Small belt motors in a robot's forearm need a mount that slides 1.5 mm either way to tension the belt; there are two per arm, so 800 a year. The motor has a 40 mm square face, a Ø30 × 2.5 mm pilot and M4 holes on Ø46, and hangs through a 44 mm square window with its face level with the seat. The seat is a 70 × 41 mm pocket with an M4 thread 26.5 mm to each side of the motor's axis, along the belt; the pulley's lower flange turns 5 or 6 mm above the seat, the two belt strands run at least 11.6 mm from the centre line, peak pull is 67 N, and the space is dry.

Height decides this part. With the lower of the two pulleys 5 mm above the seat, I make the plate 4 mm thick and keep 1 mm of air.

The motor's M4 screws then have only 4 mm of thread. In aluminium I would want about twice that, so the plate is C45 steel, milled from flat bar and blackened.

It measures 66 × 40 mm, which leaves 2 mm at each end of the pocket for the 1.5 mm of travel. A Ø30 bore centres the motor. The two 4.5 mm slots lie on the belt's centre line, so one screw's head and washer stand between the strands, and the other's stand beyond the pulley, outside the belt.

Friction holds the tension. Two M4 screws at 2 N m press with about 2.5 kN each, and at a friction of 0.15 they hold 750 N against 67 N of pull.

The model, in CadQuery:

```python
"""Wrist motor plate."""

import cadquery as cq

LEAD = 0.5
CLEAR = {3: 3.4, 4: 4.5, 5: 5.5, 6: 6.6, 8: 9, 10: 11}

TENSION = 1.5
PILOT, PCD, SCREW = 30, 46, 4
MOTOR_PLATE_T, MOTOR_PLATE_SLOTS = 4, [(-26.5, 0), (26.5, 0)]

plate = (
    cq.Workplane("XY")
    .box(66, 40, MOTOR_PLATE_T, centered=(True, True, False))
    .edges("|Z")
    .fillet(6)
)

# Motor seat: the pilot bore with its lead, and the tapped bolt circle
plate = (
    plate.faces(">Z")
    .workplane()
    .hole(PILOT)
    .faces("<Z")
    .edges(cq.selectors.RadiusNthSelector(-1))
    .chamfer(LEAD)
    .faces(">Z")
    .workplane()
    .polarArray(PCD / 2, 45, 360, 4)
    .hole(SCREW)
)

# Slots along X, in which a motor slides to tension its belt
result = (
    plate.faces(">Z")
    .workplane()
    .pushPoints(MOTOR_PLATE_SLOTS)
    .slot2D(2 * TENSION + CLEAR[SCREW], CLEAR[SCREW])
    .cutThruAll()
)
```
